In the sun, the 0.9 mm ASA skin of a drone's outer wing wants to grow, but the spars hold it, which squeezes it by about 4.8 MPa. Design a stiffener that keeps the skin from buckling. It lies against the inside of the skin in a bay 647 mm long, between a root rib and a tip rib, with other stiffeners or a spar about 28 mm to either side. Five 3 mm ribs cross its way, 86, 146, 273, 398 and 523 mm from the root, and can be notched for it. Every gram counts. Six go into each aircraft, so 2,400 a year.

A strip of this skin 24 mm wide buckles at about 3.6 × 2,000 MPa × (0.9/24)², or 10 MPa, twice what the sun causes. The stiffener only has to stay straight while the skin on both sides tries to bend.

A square spruce stick of 4 by 4 mm does that. Its bending stiffness is some 60 times that of the 28 mm of skin that it looks after, and it weighs under 5 g. Spruce is stiff along the grain, hardly grows with heat, and is simply sawn to section. The flat side gives a 4 mm glue face, and the notches in the ribs stay shallow. At 646 mm long it drops into its bay with 1 mm to spare.

CAD program (FreeCAD, mm):

```python
"""Long stringer."""

import FreeCAD as App
import Part
from FreeCAD import Vector

STRINGER = (4, 4)
STRINGER_LENGTH = {"centre": 572, "long": 646, "outer": 497, "root": 85}

kind = "long"

result = Part.makeBox(
    STRINGER[0], STRINGER[1], STRINGER_LENGTH[kind],
    Vector(-STRINGER[0] / 2, -STRINGER[1], 0),
)
Part.show(result)
```
